This plate holds two gearmotors and their idlers beside a rice machine's frame. Points are (y back, z up) from the machine's datum.

- Four pillars with 8 mm spigots hold it 16 mm off the frame: (352, 168), (496, 334), (496, 186), (410, 366).
- Motors on the frame side, pilot 34, four M5 on a 94 circle, diagonal: (440.9, 220.3), (441, 304).
- Idler studs, M5: (401, 221.7), (395, 350).
- Belt tensioner, M5: (383.3, 188.3), 6 mm each way at 99° from +y.
- Axle bush, 12 outside: (292.8, 196.8).
- Clear the 45 mm housings at (346, 204), (370, 247), (340, 364), (430, 404) and, swinging round the bush, (300, 228).
- Gears start 31 mm from the frame.

Motor and idler gears mesh, so centres must hold. Each motor peaks at 8 N m; the belt pulls the bush toward the lower motor with up to 970 N. 500 a year.

Everything lies in one plane, so this is a flat plate: 6 mm stainless 304, laser cut. Six millimetres gives the M5 idler threads over seven turns and leaves 9 mm to the gears.

Only two pillars locate it. Their holes, at (352, 168) and (496, 334), are finished to 8 mm in one jig with the stud threads and the bush seat, which fixes the centres of the idlers' screws and the axle. The other two are 8.4 mm and only clamp, so four spigots never fight each other. The motors centre in laser-cut 34.2 mm holes. Their 0.1 mm of play, about 0.1 mm of cutting error and the 0.1 mm of play of an idler's stud on its screw can bring two gears 0.3 mm closer, which takes 0.22 mm of their 0.24 mm backlash. That leaves little, so each stud's screw is tightened only where the gears turn freely by hand.

The bush sits at the end of an arm that passes under the housing at (346, 204). A 48 mm hole clears that housing and narrows the arm to about 19.4 mm. There the belt's sideways share, 556 N at 45 mm, gives 25 N m on 376 mm³, or 67 MPa.

The front edge at y = 394 clears the housing at (370, 247) by 1.5 mm. The tightest gap is at the arm's end: the housing that swings round the bush passes it by 32 − 22.5 − 9.2 = 0.3 mm. Laser and jig errors could use that up, so the end's edge may stand at most 9.2 mm from the centre of the finished bush seat, and is filed back where it stands further. The tensioner runs in a 5.5 mm slot.

The part in FreeCAD (millimetres):

```python
"""Motor plate. Its arm reaches under the rear lower housing, and bears the pivot axle next to the belt."""

import math
import FreeCAD as App
import Part
from FreeCAD import Vector


def polar(centre, distance, angle):
    return centre[0] + distance * math.cos(math.radians(angle)), centre[1] + distance * math.sin(math.radians(angle))


def heading(a, b):
    return math.degrees(math.atan2(b[1] - a[1], b[0] - a[0]))


def between(a, to_a, b, to_b, side):
    """The centre that lies to_a from a and to_b from b, left (1) or right (-1) of the line from a to b."""
    span = math.dist(a, b)
    return polar(a, to_a, heading(a, b) + side * math.degrees(math.acos((to_a**2 + span**2 - to_b**2) / (2 * to_a * span))))


LARGE = dict(flange=80, head=50, motor=85, bolts=94, thread=5, pilot=34, shaft=10, reach=32)
MOTOR_X, MOTOR_PLATE_T, PILLAR_SPIGOT, FITTED_PILLARS, FREE_PILLARS = 143, 6, 8, [(352, 168), (496, 334)], [(496, 186), (410, 366)]  # the fitted ones set the gears' centres
MODULE = 1
SLOW_Z = 40
FAST_Z = 24
BIG_IDLER_Z = 90
FRONT_LOWER = (300, 228)
REAR_LOWER = (346, 204)
REAR_UPPER = (370, 247)
BELT_CENTRES = 150
JOCKEY_AT = (88, -22.6)
JOCKEY_SLOT = 6
BELT_ANGLE = 9


def centres(a, b):
    return MODULE * (a + b) / 2


PIVOT = polar(FRONT_LOWER, centres(FAST_Z, SLOW_Z), 257)
ROLLER_MOTOR, STIRRER_MOTOR = polar(PIVOT, BELT_CENTRES, BELT_ANGLE), (441, 304)
JOCKEY = polar(polar(PIVOT, JOCKEY_AT[0], BELT_ANGLE), JOCKEY_AT[1], BELT_ANGLE + 90)
MOTOR_IDLER = between(REAR_UPPER, centres(SLOW_Z, SLOW_Z), ROLLER_MOTOR, centres(SLOW_Z, SLOW_Z), -1)
STIRRER_IDLER = polar(STIRRER_MOTOR, centres(SLOW_Z, BIG_IDLER_Z), 135)
HOUSING_D = 45


def at(spot):
    """The point of a (y, z) pair on the plate's near side."""
    return Vector(MOTOR_X, spot[0], spot[1])


def outline(corners):
    """A face from corners (y, z) or (y, z, radius)."""
    points, arcs = [at(c) for c in corners], []
    for k, corner in enumerate(corners):
        here, radius = points[k], corner[2] if len(corner) > 2 else 0
        back, on = (points[k - 1] - here).normalize(), (points[(k + 1) % len(points)] - here).normalize()
        half = back.getAngle(on) / 2
        reach = radius / math.tan(half)
        arcs.append((here + back * reach, here + (back + on).normalize() * (radius / math.sin(half) - radius), here + on * reach) if radius else (here, None, here))
    edges = []
    for (start, middle, end), following in zip(arcs, arcs[1:] + arcs[:1]):
        if middle is not None:
            edges.append(Part.Arc(start, middle, end).toShape())
        if (following[0] - end).Length > 1e-6:
            edges.append(Part.LineSegment(end, following[0]).toShape())
    return Part.Face(Part.Wire(edges))


def slab(face, t):
    """Extrudes a face through the plate."""
    return face.extrude(Vector(t, 0, 0))


def holes(spots, d, depth):
    """Drills for holes from the plate's near side."""
    return [Part.makeCylinder(d / 2, depth, at(spot), Vector(1, 0, 0)) for spot in spots]


def around(spots, pattern):
    return [(s[0] + p[0], s[1] + p[1]) for s in spots for p in pattern]


def bolts(motor):
    return [polar((0, 0), motor["bolts"] / 2, a) for a in (45, 135, 225, 315)]


def lobes(circles):
    """A plate's outline round circles (centre, radius), anticlockwise, with straight edges between them."""
    ways = [heading(a, b) - 90 + math.degrees(math.asin((ra - rb) / math.dist(a, b))) for (a, ra), (b, rb) in zip(circles, circles[1:] + circles[:1])]
    edges = []
    for k, (centre, r) in enumerate(circles):
        start, end, (onward, r_onward) = ways[k - 1], ways[k], circles[(k + 1) % len(circles)]
        edges.append(Part.Arc(*(at(polar(centre, r, start + (end - start) % 360 * f)) for f in (0, 0.5, 1))).toShape())
        edges.append(Part.LineSegment(at(polar(centre, r, end)), at(polar(onward, r_onward, end))).toShape())
    return Part.Face(Part.Wire(edges))


def pillar_holes(t):
    return holes(FITTED_PILLARS, PILLAR_SPIGOT, t) + holes(FREE_PILLARS, PILLAR_SPIGOT + 0.4, t)


t, motors, root = MOTOR_PLATE_T, [ROLLER_MOTOR, STIRRER_MOTOR], FITTED_PILLARS[0]
plate = slab(outline([(root[0], root[1] - 16), (440, root[1] - 16, 10), (505, 176, 8), (505, 347, 8), (420, 376, 10), (386, 372, 8), (386, 335, 8), (394, 327, 8), (394, 222, 8), (root[0], 198)]), t)
plate = plate.fuse(slab(lobes([(PIVOT, 9.2), (root, 16)]), t)).removeSplitter()

cuts = holes([REAR_LOWER], HOUSING_D + 3, t)
cuts += holes(motors, LARGE["pilot"] + 0.2, t)
cuts += holes(around(motors, bolts(LARGE)), 5.5, t)
cuts += holes([MOTOR_IDLER, STIRRER_IDLER], 5, t)
cuts += holes([PIVOT], 12, t)
cuts += pillar_holes(t)
cuts.append(slab(lobes([(polar(JOCKEY, s * JOCKEY_SLOT, BELT_ANGLE + 90), 2.75) for s in (-1, 1)]), t))
for tool in cuts:
    plate = plate.cut(tool)

result = plate.removeSplitter()
Part.show(result)
```
